We need the lining between a wearer's left calf and the hard parts of a leg brace, 50 a year. It is glued into a plastic shell.

From the clamp's middle on the link's inner face, with x rearward, y inward and z up, the shell's inside starts at x 11, y 7. It turns round 33 mm radius to x 47, turns again, and comes forward at y 87 to x −18. It reaches from 37 below to about 58 above, with an outer fin up to 191. In front of x 10 a strap 50 mm high lies at the same level as the shell. On it sits a metal clamp plate, 16 wide, 44 high and 4 thick, which must stay reachable for its screws and will get its own small cushion. The leg presses with up to 330 N, and this skin has no feeling.

Skin without feeling gives no warning, so foam must cover every hard edge and stand above the clamp plate. At 8 mm thick it stands 4 mm over the plate, which leaves that depth for the plate's own cushion.

The pad is cut from foam sheet and shaped warm on a form, so it lies in the shell's two bends without wrinkling or pulling at the glue.

Its front end starts at x −16, over the strap. There it is 54 mm high, 2 mm over the strap at each edge. A window 21 × 46 mm clears the clamp plate, so the screws can be reached without peeling the lining off. From x 0 rearward it widens to follow the shell, and runs at least 5 mm past the rim all round, except at the window: 42 mm down, 196 up along the fin, 64 up on the inner side, forward to x 6 along the fin's front edge and a little further at its foot, and to x −23 at the inner end. The window ends at x 10.5, so there the foam passes the shell's front edge by only 0.5 mm; the strap lies level with that edge, and the clamp plate's cushion beside it keeps the calf off. Foam that stopped 5 mm inside the shell's outline would leave that much hard plastic bare, and even foam cut level with it would leave the rim itself, where the calf can bulge over the foam onto it.

The part in build123d (millimetres):

```python
"""Left calf pad, from the clamp's middle on the link's inner face: X rearward, Y outward, Z down, so the pad lies toward -Y and its fin points to -Z."""

import functools
import math
from build123d import *

def sin(degrees):
    return math.sin(math.radians(degrees))


def cos(degrees):
    return math.cos(math.radians(degrees))


def tan(degrees):
    return math.tan(math.radians(degrees))


WEBBING = 3
CUFF_BAND_T = 4
CUFF_T = 3
PAD_T = 8
STRAP_PLATE = (44, 16, 4)
LINING_START = -16
LINING_WINDOW = (21, 46)
CALF = [(-12, -2), (52, -2, 38), (52, -92, 38), (-18, -92)]
RIM_LAP = 5  # the foam runs at least so far past the shell's hard rim, except at the window, where the strap lies level with the shell
CALF_PAD_EDGES = [(0, -27, 27), (16, -27, 27), (22, -32, 155), (30, -42, 196), (48, -42, 196), (83, -42, 64), (-16, -42, 64), (0, -32, 48)]


def route(corners):
    """The straights and arcs of a centre line through corners (x, y, radius), each as (start, heading, length, turn)."""
    points = [Vector(c[0], c[1]) for c in corners]
    headings = [math.degrees(math.atan2((b - a).Y, (b - a).X)) for a, b in zip(points, points[1:])]
    turns = [(b - a + 180) % 360 - 180 for a, b in zip(headings, headings[1:])]
    backs = [0, *[c[2] * tan(abs(t) / 2) for c, t in zip(corners[1:], turns)], 0]
    runs = []
    for k, heading in enumerate(headings):
        way = Vector(cos(heading), sin(heading))
        runs.append((points[k] + way * backs[k], heading, (points[k + 1] - points[k]).length - backs[k] - backs[k + 1], 0))
        if k < len(turns):
            runs.append((points[k + 1] - way * backs[k + 1], heading, corners[k + 1][2] * math.radians(abs(turns[k])), turns[k]))
    return runs


def along(run, share, left=0):
    """The point at a share of a run, so far to its left."""
    start, heading, length, turn = run
    chord = 2 * length / math.radians(turn) * sin(turn * share / 2) if turn else length * share
    half, end = heading + turn * share / 2, heading + turn * share
    return start + Vector(cos(half), sin(half)) * chord + Vector(-sin(end), cos(end)) * left


def beside(corners, left):
    """The centre line that runs so far to the left of another."""
    runs = route(corners)
    middle = [(*tuple(along(before, 1, left) + Vector(cos(before[1]), sin(before[1])) * radius * tan(abs(arc[3]) / 2))[:2], radius)
              for before, arc, corner in zip(runs[0::2], runs[1::2], corners[1:]) for radius in [corner[2] - left * math.copysign(1, arc[3])]]
    return [tuple(along(runs[0], 0, left))[:2], *middle, tuple(along(runs[-1], 1, left))[:2]]


def shaped_band(corners, thickness, edges, plane=Plane.XY, ease=True):
    """A bent strip whose edges pass through (run from the start, low, high); after the first row, a run of 0 or less counts from the end."""
    runs = route(corners)
    total = sum(run[2] for run in runs)
    rows = [(s if s > 0 or not k else total + s, low, high) for k, (s, low, high) in enumerate(edges)]

    def width(s):
        a, b = next((a, b) for a, b in zip(rows, rows[1:]) if s <= b[0] + 1e-6)
        f = (s - a[0]) / (b[0] - a[0])
        f = f * f * (3 - 2 * f) if ease else f
        return [u + (v - u) * f for u, v in zip(a[1:], b[1:])]

    def section(run, start, s):
        (low, high), half = width(s), thickness / 2
        return Wire.make_polygon([plane.from_local_coords(along(run, (s - start) / run[2], left) + Vector(0, 0, z)) for left, z in ((half, low), (-half, low), (-half, high), (half, high))])

    lengths, start = [], 0
    for run in runs:
        stops = [start, *[row[0] for row in rows if start + 0.5 < row[0] < start + run[2] - 0.5], start + run[2]]
        for a, b in zip(stops, stops[1:]):
            count = 9 if run[3] or ease and width(a) != width(b) else 1
            lengths.append(Solid.make_loft([section(run, start, a + (b - a) * k / count) for k in range(count + 1)], ruled=count == 1))
        start += run[2]
    with BuildPart() as strip:
        add(lengths[0].fuse(*lengths[1:], glue=True))
    return strip.part


def lining(strip):
    """With a window for the strap plate, which a plate pad fills up."""
    with BuildPart() as pad:
        add(strip)
        with BuildSketch(Plane.XZ):
            RectangleRounded(*LINING_WINDOW, STRAP_PLATE[2])
        extrude(amount=CUFF_BAND_T + WEBBING + PAD_T, mode=Mode.SUBTRACT)
    return pad.part


def inside(corners, start, depth):
    """A layer inside the metal band that backs the shell, from this X on; the corners are the band's centre line."""
    return beside([(start, corners[0][1]), *corners[1:]], -CUFF_BAND_T / 2 - depth)


CALF_PAD = inside([*CALF[:-1], (CALF[-1][0] - RIM_LAP, CALF[-1][1])], LINING_START, CUFF_T + PAD_T / 2)  # band and shell end together, the pad beyond them


@functools.cache
def make_right_calf_pad():
    return lining(shaped_band(CALF_PAD, PAD_T, CALF_PAD_EDGES))


part = make_right_calf_pad()
about = Plane.XY

with BuildPart() as other:
    add(part)
    mirror(about=about, mode=Mode.REPLACE)

result = other.part
```
